- Leads a 7 mm cable straight out of the top of a motor's encoder cover, and keeps any pull, push or twist from reaching the wires. People lift the motor by this cable: 60 N.
- Zero is the part's sole, on the cable's axis.
- A hexagon brass ferrule is crimped on the jacket: 8.2 mm across flats, 3.5 mm long.
- Under the sole lies a rubber seal. Its bush rises 2.1 mm round the cable, a hexagon 8.85 mm across flats, and must be squeezed by about 0.3 mm.
- Two M2.5 screws, heads 5 mm across and 2.1 mm high, stand 8.4 mm to each side. Each runs in a brass sleeve, 3.6 mm outside and 6 mm long, that must stand 1.6 mm out of the sole.
- The cover's flat top is 33 mm wide, and its edge is 6.9 mm in front of the cable.
- Dust and hose water; 20,000 a year.

The cable's pull has to end in this part, so the ferrule is shut in a hexagon pocket, 8.55 mm across flats and 5.7 mm deep. Its flats stop twist. Above it a 1.5 mm roof has a hole of only 7.2 mm, which lets the cable through but not the ferrule. About 17 mm² of roof carries the 60 N, at 3.5 MPa, easy for nylon with 30 % glass.

The pocket's lower end squeezes the rubber bush by 0.3 mm. It narrows by 0.8 degrees, which serves as draft and as a lead-in.

The body is 23.4 x 11.4 mm and 7.2 mm high. The screws' seats are at 4.4 mm, so the 6 mm sleeves stand out by the 1.6 mm asked for and take the screws' force off the nylon. The heads lie in recesses 2.8 mm deep, open at the ends. Four small blind holes from below thin the heavy places. All hollows open to the sole or the top, so a plain two-part mould makes it.

The model, in FreeCAD:

```python
"""Encoder outlet. The ferrule lies in the hexagon pocket, between the roof and the bush, which stands on the cover."""

import math
import FreeCAD as App
import Part
from FreeCAD import Vector

OUTLET_WALL = 1.5
MOULD_R = 0.4
EAR_H, SLEEVE_D, SLEEVE_FIT = 4.4, 3.6, 0.03  # the sleeves take the screws' force off the nylon
SIGNAL_W = 23.4
SIGNAL_L = 11.4
SIGNAL_H = 7.2
SIGNAL_CORNER = 2.5
SIGNAL_SCREW_X = 8.4
SIGNAL_RECESS_D = 5.4
SIGNAL_OPENING = 4
SIGNAL_CLAMP_AF = 8.2
SIGNAL_HOLE = 7.2
SIGNAL_POCKET_D, SIGNAL_POCKET_AT = 2, (6.3, 3.2)
CLAMP_CORNER = 0.8
CLAMP_PLAY = 0.35
POCKET_DRAFT = 0.8


def inset(length, angle):
    """How far a wall with this draft angle moves in over the length."""
    return length * math.tan(math.radians(angle))


def rounded(points, corner):
    """A convex polygon with rounded corners."""
    arcs = []
    for i, p in enumerate(points):
        back = (points[i - 1] - p).normalize()
        ahead = (points[(i + 1) % len(points)] - p).normalize()
        half = back.getAngle(ahead) / 2
        trim = corner / math.tan(half)
        middle = p + (back + ahead).normalize() * (corner / math.sin(half) - corner)
        arcs.append((p + back * trim, middle, p + ahead * trim))
    edges = []
    for i, arc in enumerate(arcs):
        edges.append(Part.Arc(*arc).toShape())
        edges.append(Part.LineSegment(arc[2], arcs[(i + 1) % len(arcs)][0]).toShape())
    return Part.Wire(edges)


def rectangle(x1, x2, width, z):
    y = width / 2
    return [Vector(x1, -y, z), Vector(x2, -y, z), Vector(x2, y, z), Vector(x1, y, z)]


def footprint(width, length, corner, z=0):
    return rounded(rectangle(-width / 2, width / 2, length, z), corner)


SIGNAL_HOLES = [(s * SIGNAL_SCREW_X, 0) for s in (-1, 1)]


def hexagon(across_flats, z=0, corner=CLAMP_CORNER):
    """Two of its flats face along y."""
    r = across_flats / 2 / math.cos(math.radians(30))
    angles = [math.radians(60 * i) for i in range(6)]
    return rounded([Vector(r * math.cos(a), r * math.sin(a), z) for a in angles], corner)


d = inset(SIGNAL_H, 1)
outlet = Part.makeLoft([
    footprint(SIGNAL_W, SIGNAL_L, SIGNAL_CORNER),
    footprint(SIGNAL_W - 2 * d, SIGNAL_L - 2 * d, SIGNAL_CORNER - d, SIGNAL_H),
], True, True)
outlet = outlet.makeFillet(0.5, [e for e in outlet.Edges if e.CenterOfMass.z > SIGNAL_H - 0.01])

# the screw recesses widen upwards and open to the ends
recess = Part.makeCone(SIGNAL_RECESS_D / 2, SIGNAL_RECESS_D / 2 + d, SIGNAL_H, Vector(SIGNAL_SCREW_X, 0, EAR_H))
opening = []
for grow, z in ((0, EAR_H), (d, EAR_H + SIGNAL_H)):
    points = rectangle(SIGNAL_SCREW_X - grow, SIGNAL_SCREW_X + SIGNAL_RECESS_D + grow, SIGNAL_OPENING + 2 * grow, z)
    opening.append(Part.makePolygon(points + points[:1]))
recess = recess.fuse(Part.makeLoft(opening, True, True)).removeSplitter()
outlet = outlet.cut(recess)
outlet = outlet.cut(recess.rotated(Vector(0, 0, 0), Vector(0, 0, 1), 180))

clamp_h = SIGNAL_H - OUTLET_WALL
d = inset(clamp_h, POCKET_DRAFT)
outlet = outlet.cut(Part.makeLoft([
    hexagon(SIGNAL_CLAMP_AF + CLAMP_PLAY),
    hexagon(SIGNAL_CLAMP_AF + CLAMP_PLAY - 2 * d, clamp_h, CLAMP_CORNER - d),
], True, True))

pockets = [(a * SIGNAL_POCKET_AT[0], b * SIGNAL_POCKET_AT[1]) for a in (-1, 1) for b in (-1, 1)]
pocket_h = EAR_H - OUTLET_WALL
for x, y in pockets:
    pocket = Part.makeCone(SIGNAL_POCKET_D / 2, SIGNAL_POCKET_D / 2 - inset(pocket_h, 1), pocket_h, Vector(x, y, 0))
    pocket = pocket.makeFillet(MOULD_R, [e for e in pocket.Edges if e.CenterOfMass.z > pocket_h - 0.01])
    outlet = outlet.cut(pocket)

outlet = outlet.cut(Part.makeCone(SIGNAL_HOLE / 2, SIGNAL_HOLE / 2 + inset(OUTLET_WALL, 1), OUTLET_WALL,
                                  Vector(0, 0, SIGNAL_H), Vector(0, 0, -1)))
for x, y in SIGNAL_HOLES:
    outlet = outlet.cut(Part.makeCylinder((SLEEVE_D - SLEEVE_FIT) / 2, EAR_H, Vector(x, y, 0)))

result = outlet.removeSplitter()
Part.show(result)
```
